Behind the shank of a climbing prosthesis runs an elastic cord that helps the foot return. Its upper carabiner needs a fixed point on the socket.

- **Pivot:** a 6 mm cross pin inside the socket; this is the datum.
- **Hanging point:** 16.9 mm from the pin, outside the socket.
- **Slot in the socket:** 4.6 mm wide and 10.2 mm high. The part goes in from outside, pivot end first.
- **Carabiner:** 2.8 mm steel wire, which must swivel without being notched or cutting in.
- **Pull:** about 30 N from the cord, at every step.
- **Surroundings:** wet grit and sweat.
- **Quantity:** 100 a year.

The pull of 30 N is small; wear decides. Steel wire and grit wear stainless steel less than aluminium, so the eye is 304. At 100 a year a stamping die wouldn't pay, and the part is milled from the top, turned over and tumbled.

It is 4 mm thick, which leaves 0.3 mm on each side in the slot. The arm is 9.6 mm wide and round at the pivot, with a 6.1 mm bore that turns freely on the pin. Outside, it widens to a 13.6 mm ring round a 7 mm hole, joined to the arm by 4 mm radii.

The hole gives the 2.8 mm wire room to swivel. All edges of the profile and the hole are rounded to 1.5 mm, so the ring's section is nearly oval and the wire bears on a curve.

The model, in build123d:

```python
"""Anchor eye."""

from build123d import *

EYE_AT, EYE_R, EYE_HOLE_D, EYE_T, EYE_EDGE_R = (53, 236.5), 6.8, 7, 4, 1.5
EYE_NECK_R = 4
ANCHOR_AT = (39, 246)
ANCHOR_ARM_W = 9.6
ANCHOR_BORE = 6.1


def corners(face):
    """The vertices at which an outline has a kink."""
    edges = face.outer_wire().order_edges()
    return [face.vertices().sort_by_distance(a @ 1)[0] for a, b in zip(edges, edges[1:] + edges[:1]) if (a % 1).dot(b % 0) < 0.99]


ARM = Vector(EYE_AT) - Vector(ANCHOR_AT)


def eye_outline():
    with BuildSketch() as outline:
        SlotCenterPoint((ARM.length / 2, 0), (0, 0), ANCHOR_ARM_W)
        with Locations((ARM.length, 0)):
            Circle(EYE_R)
        fillet(corners(outline.face()), EYE_NECK_R)
    return outline.sketch


with BuildPart() as eye:
    with BuildSketch():
        add(eye_outline())
        with Locations((ARM.length, 0)):
            Circle(EYE_HOLE_D / 2, mode=Mode.SUBTRACT)
    extrude(amount=EYE_T / 2, both=True)
    fillet([e for f in eye.faces().filter_by(Plane.XY) for e in f.edges()], EYE_EDGE_R)
    Hole(ANCHOR_BORE / 2)

result = eye.part
```
